In our gripper one servo moves two fingers. This part sits on the servo's horn, swings one finger and drives a partner that swings the other, equally and oppositely.

From its axis:
- Horn: 20 mm disc, M3 threads on a 14 mm circle; a centre screw's head, 5.6 mm across, stands on its face.
- Finger pin: 3.94 mm shoulder at 31 mm radius, with 3.3 mm of length for this part.
- Partner's axis: 30 mm away. Seen from the line to the finger pin, it lies at 88° when shut and 155.5° when open. The partner will copy your driving form. Centre distance may be 0.4 mm out.
- On the partner's side a guide link's eye, 8 mm across, comes with its centre to 8.8 mm from the line to the pin when shut.

The servo stalls at 0.98 N m, half of it passed to the partner, or all of it if only the far finger is jammed. Dry, indoors, no grease. 10,000 pieces a year.

Equal and opposite motion over 67.5° needs only part of a gear, so teeth and crank are one flat piece, stamped from 3 mm 5052-H32.

Module 2 with 15 teeth to the full circle gives the 15 mm pitch radius. Teeth are then 3.0 mm thick, as thick as the sheet, which a die can cut. Six teeth span 54° to 174° from the crank, beyond both ends of the swing. They are stubbed to 1.6 mm above the pitch circle, and 0.3 mm of backlash allows for the centre error. Half the stall torque is 33 N at a tooth: 6 × 33 × 3.6 / (3 × 3.0²) = 26 MPa, and twice that with all of it.

The crank's inner flank is straight, 4.3 mm from its line, so the guide link's eye passes by 0.5 mm. The outer flank widens to 6.05 mm where it meets the toothed disc.

Two 3.1 mm holes, 14 mm apart, take the horn screws, and an 8 mm bore clears the centre screw. The pin's eye is reamed to 4 mm.

The part in CadQuery (millimetres):

```python
"""Driven sector."""

import math
import cadquery as cq

CLOSE_HOLE = 3.1  # for an M3 screw that also locates its piece
CLUSTER_BORE = 8
CLUSTER_CIRCLE = 14  # the four M3 holes of the 25-tooth disc horn
LEAD_IN = 0.3
CLAW_SHEET = 3
MODULE = 2  # stub teeth, coarse enough to be blanked from the 3 mm sheet
ADDENDUM = 0.8 * MODULE
DEDENDUM = MODULE
FULL_TEETH = 15
SECTOR_TEETH = 6
PRESSURE_ANGLE = 20
BACKLASH = 0.3  # of the pair: the centres may stand 0.4 closer or further apart
ROOT_FILLET = 0.6
TIP_FILLET = 0.3
CLAW_FILLET = 1.5  # inside corners of the blanks
FIRST_TOOTH = 54  # from the crank, on the driven sector
SECTOR_SIDE = MODULE * FULL_TEETH / 2
SECTOR_ROOT = SECTOR_SIDE - DEDENDUM
CRANK = 31
CRANK_BACK = 6.5  # from its line to its outer flank, at half the root radius; the inner one is straight, and passes the guide link's eye by 0.5
EYE = 8.6
PIVOT_HOLE = 4


def polar(radius, angle):
    return radius * math.cos(math.radians(angle)), radius * math.sin(math.radians(angle))


CLUSTER = [polar(CLUSTER_CIRCLE / 2, a) for a in (0, 90, 180, 270)]


def tooth():
    """One involute tooth on the +x axis, rooted in the sector's disc."""
    base, tip = SECTOR_SIDE * math.cos(math.radians(PRESSURE_ANGLE)), SECTOR_SIDE + ADDENDUM

    def involute(radius):
        angle = math.acos(base / radius)
        return math.tan(angle) - angle

    def half_angle(radius):
        return math.degrees((math.pi * MODULE - BACKLASH) / (4 * SECTOR_SIDE) + involute(SECTOR_SIDE) - involute(radius))

    lower, upper = [[polar(r, side * half_angle(r)) for r in (base, SECTOR_SIDE, tip)] for side in (-1, 1)]
    return (
        cq.Workplane("XY")
        .moveTo(SECTOR_ROOT - MODULE, 0)
        .lineTo(*polar(SECTOR_ROOT - MODULE / 2, -half_angle(base)))
        .lineTo(*lower[0])
        .threePointArc(lower[1], lower[2])
        .lineTo(*upper[2])
        .threePointArc(upper[1], upper[0])
        .lineTo(*polar(SECTOR_ROOT - MODULE / 2, half_angle(base)))
        .close()
        .extrude(CLAW_SHEET)
        .faces(">X")
        .edges("|Z")
        .fillet(TIP_FILLET)
    )


def at_root(edge):
    center = edge.Center()
    return math.isclose(math.hypot(center.x, center.y), SECTOR_ROOT, abs_tol=1e-4)


sense = -1

one_tooth, step = tooth(), 360 / FULL_TEETH
crank = (
    cq.Workplane("XY")
    .moveTo(SECTOR_ROOT / 2, sense * EYE / 2)
    .lineTo(CRANK, sense * EYE / 2)
    .threePointArc((CRANK + EYE / 2, 0), (CRANK, -sense * EYE / 2))
    .lineTo(SECTOR_ROOT / 2, -sense * CRANK_BACK)
    .close()
    .extrude(CLAW_SHEET)
)

part = cq.Workplane("XY").circle(SECTOR_ROOT).extrude(CLAW_SHEET).union(crank)
for i in range(SECTOR_TEETH):
    part = part.union(one_tooth.rotate((0, 0, 0), (0, 0, 1), sense * (FIRST_TOOTH + i * step)))

# the two root corners furthest along x are the crank's
part = part.edges("|Z").filter(at_root).sort(lambda e: e.Center().x)[:-2].fillet(ROOT_FILLET)
part = part.edges("|Z").filter(at_root).sort(lambda e: e.Center().x)[-2:].fillet(CLAW_FILLET)

part = (
    part.faces(">Z")
    .workplane(origin=(0, 0, CLAW_SHEET))
    .pushPoints(CLUSTER[::2])
    .hole(CLOSE_HOLE)
    .faces(">Z")
    .workplane(origin=(0, 0, CLAW_SHEET))
    .hole(CLUSTER_BORE)
    .faces("<Z")
    .workplane(origin=(CRANK, 0, 0))  # the finger pin enters from below, the face away from the horn
    .cskHole(PIVOT_HOLE, PIVOT_HOLE + 2 * LEAD_IN, 90)
)

result = part
```
